A rotor's bearing housing nods in a fork on two pins in line, and this is that pin. All distances are from the rotor's axis, outward along the pin. The housing has a reamed 10 mm seat from 23.5 to 35 mm, and a spacer ring between the rotor's bearings lies right behind it. The fork's arm carries a lined bush with a 10.04 mm bore from 35.1 to 44.1 mm, and the arm's outer face is at 46.1 mm. A vertical 4 mm spring pin in the housing crosses the seat at 29.5 mm and may be used to hold the part. Each pin carries up to 1.1 kN across while the housing swings through 25°, all day and in vibration. If it walks out, the aircraft is lost. 24 a year.

Holding on matters most, so the pin is plain, with no thread to work loose. The 4 mm spring pin passes right through a 4.1 mm cross hole, 5.5 mm from the inner end.

It is 23 mm long, from 24 to 47 mm. That keeps 0.5 mm away from the seat's inner end, where the spacer ring lies, and fills the whole bush. Ground to 9.99 mm, it slides into the reamed seat and has 0.05 mm of play in the bush.

The cross hole is the weak section. With the load 4.6 mm outside the housing, the moment is 1,100 × 4.6 = 5.1 N m. On the roughly 30 mm³ that the hole leaves, that is 170 MPa, little for hardened steel.

The material is 420 stainless: it hardens, so the bush's lining runs on a hard, smooth face, and it rusts far less than plain steel. It is turned and cross-drilled soft, then hardened and ground. Chamfers of 0.5 mm lead it into the bush.

The part in build123d (millimetres):

```python
"""Pivot pin. Plain and hardened, with no thread to work loose.

Z runs outward from its inner end, which lies 24 mm from the rotor's axis."""

from collections import namedtuple
from build123d import *

X = Vector(1, 0, 0)
PITCH = {3: 0.5, 4: 0.7, 5: 0.8, 6: 1, 8: 1.25}
LEAD = 0.5  # lead-in chamfer
EDGE = 0.3  # chamfer of turned edges
Bore = namedtuple("Bore", "at way d depth kind blind", defaults=("drill", False))
PIVOT_D = 10
PIVOT_L = 23
PIVOT_LOCK_X = 29.5
PIVOT_LOCK = (4, 40)
GUIDE_X = 15


def peg(start, way, d, length):
    return Solid.make_cylinder(d / 2, length, Plane(Vector(start), z_dir=Vector(way)))


def drilled_depth(hole):
    """How deep the drill's full diameter goes: on under a blind thread."""
    return hole.depth + (3.5 * PITCH[hole.d] if hole.blind and hole.kind == "tap" else 0)


def drill_size(hole):
    return round(hole.d - PITCH[hole.d], 1) if hole.kind == "tap" else round(hole.d - (0.2 if hole.d <= 13 else 0.5), 1) if hole.kind == "ream" else hole.d


def drill(holes):
    cutters = []
    for hole in holes:
        at, way = Vector(hole.at), Vector(hole.way).normalized()
        tools = [peg(at - way * 2, way, hole.d, hole.depth + (2 if hole.blind else 4))]
        if hole.blind:
            d, deep = drill_size(hole), drilled_depth(hole)
            tools += [peg(at, way, d, deep)] * (deep > hole.depth) + [Solid.make_cone(d / 2, 0, 0.3 * d, Plane(at + way * deep, z_dir=way))]
        cutters.append(tools[0].fuse(*tools[1:]) if tools[1:] else tools[0])
    if cutters:
        add(cutters, mode=Mode.SUBTRACT)


def polygon(points, radius=0, on=Plane.XY):
    with BuildSketch(on) as sketch:
        Polygon(*(points if sum(a[0] * b[1] - b[0] * a[1] for a, b in zip(points, [*points[1:], points[0]])) > 0 else points[::-1]), align=None)
        if radius:
            fillet(sketch.vertices(), radius)
    return sketch.sketch


def turned(outside, bore=0, lead=LEAD):
    """Revolves an outline of (radius, z), rising in z, round a plain bore with lead-ins."""
    (_, low), (_, high), r = outside[0], outside[-1], bore / 2
    inside = [(r + lead, high), (r, high - lead), (r, low + lead), (r + lead, low)] if bore and lead else [(r, high), (r, low)]
    revolve(polygon([*outside, *(p for p in inside if p not in outside)], on=Plane.XZ), Axis.Z)


def barrel(d, length, lead=EDGE):
    return [(d / 2 - lead, 0), (d / 2, lead), (d / 2, length - lead), (d / 2 - lead, length)]


PIVOT_GROUND = PIVOT_D - 0.01  # g6
PIVOT_PINS = {"Pivot pin": (PIVOT_LOCK_X, 24), "Teeter pin": (GUIDE_X, 4)}  # from the rotor's axis to the cross pin that locks it, and to its inner end


def pivot_pin_holes(name):
    lock, inner = PIVOT_PINS[name]
    return [Bore((PIVOT_D / 2, 0, lock - inner), -X, PIVOT_LOCK[0] + 0.1, PIVOT_D)]


name = "Pivot pin"

with BuildPart() as pin:
    turned(barrel(PIVOT_GROUND, PIVOT_L, LEAD))
    drill(pivot_pin_holes(name))

result = pin.part
```
